Rain and hose spray must stay out of a control box that lies outdoors, so the joint between its lid and base needs a seal.
- The lid has a groove 2.2 mm wide, open downward. Its centreline runs 3.2 mm inside an outline with these corners (x, y, radius in mm): (±49,3,0), (±52,0,0), (±96,0,9), (±107,11,10), (±134,94,10), (±112,108,20), (±55,115,200).
- When the box is shut, the base's rim stands 2.0 mm below the groove's roof. Stops in the housing fix that distance.
- The seal is fitted to the lid first, and the lid is then lowered onto the base, so the seal must not drop out.
- The box is opened for service and closed again with the same seal.
- IP55, -30 to 40 °C outside, a few tens of kelvin warmer inside.
- One per box, 30,000 a year.

The gap is fixed at 2.0 mm, so the height sets the squeeze: 2.5 mm gives 0.5 mm, or 20%. Rubber hardly changes its volume and needs somewhere to go. The strip is therefore only 1.5 mm wide. Its section of 1.5 x 2.5 = 3.75 mm² fits the 2.2 x 2.0 = 4.4 mm² of the closed groove.

So narrow a strip would fall over, or out of a groove that faces down. Forty round pips, 2.5 mm across and about 16 mm apart, are 0.3 mm wider than the groove. They wedge the strip upright in the middle, and between them it stays free to bulge.

I choose silicone because it stays elastic at -30 °C and recovers after long compression in a warm box. It is compression moulded as one closed ring in the shape of the groove. That leaves no butt joint to leak, and the corners lie in place without being stretched.

The part in CadQuery (millimetres):

```python
"""Gasket. Pips wedge it upright in the middle of the lid's groove."""

from math import radians, tan
import cadquery as cq

ENTRY_ANGLE = 18
GROOVE = (2.1, 4.3)
GASKET_W = 1.5
GASKET_T = 2.5
GASKET_PIPS = 40
BAND_W = 98


def end_wall(y):
    return 107 + (y - 11) * tan(radians(ENTRY_ANGLE))


def mirrored(half):
    return [*half, *((-x, y, r) for x, y, r in reversed(half))]


CASE = mirrored([(BAND_W / 2, 3, 0), (BAND_W / 2 + 3, 0, 0), (96, 0, 9), (end_wall(11), 11, 10), (end_wall(94), 94, 10), (112, 108, 20), (55, 115, 200)])


def outline(corners, inset=0):
    """The wire inside counter-clockwise corners (x, y, radius), the first one sharp, with its edges moved in by inset."""
    bends = []
    for before, (x, y, r), after in zip(corners[-1:] + corners, corners, corners[1:] + corners):
        a = cq.Vector(x - before[0], y - before[1]).normalized()
        b = cq.Vector(after[0] - x, after[1] - y).normalized()
        point = cq.Vector(x, y) + cq.Vector(0, 0, 1).cross(a + b) * (inset / (1 + a.dot(b)))
        turn = a.cross(b).z
        radius = r and r - (inset if turn > 0 else -inset)
        setback = radius * abs(turn) / (1 + a.dot(b))
        bends.append((point - a * setback, point + b * setback, radius))

    wire = cq.Workplane("XY").moveTo(bends[0][1].x, bends[0][1].y)
    for start, end, radius in bends[1:]:
        wire = wire.lineTo(start.x, start.y)
        if radius:
            wire = wire.tangentArcPoint((end.x, end.y), relative=False)
    return wire.close()


middle = sum(GROOVE) / 2
path = outline(CASE, middle).val()
pips = (
    cq.Workplane("XY")
    .pushPoints([path.positionAt((k + 0.5) / GASKET_PIPS).toTuple() for k in range(GASKET_PIPS)])
    .circle(GROOVE[1] - middle + 0.15)
    .extrude(GASKET_T)
)
gasket = (
    outline(CASE, middle - GASKET_W / 2).extrude(GASKET_T)
    .cut(outline(CASE, middle + GASKET_W / 2).extrude(GASKET_T))
    .union(pips)
)

result = gasket
```
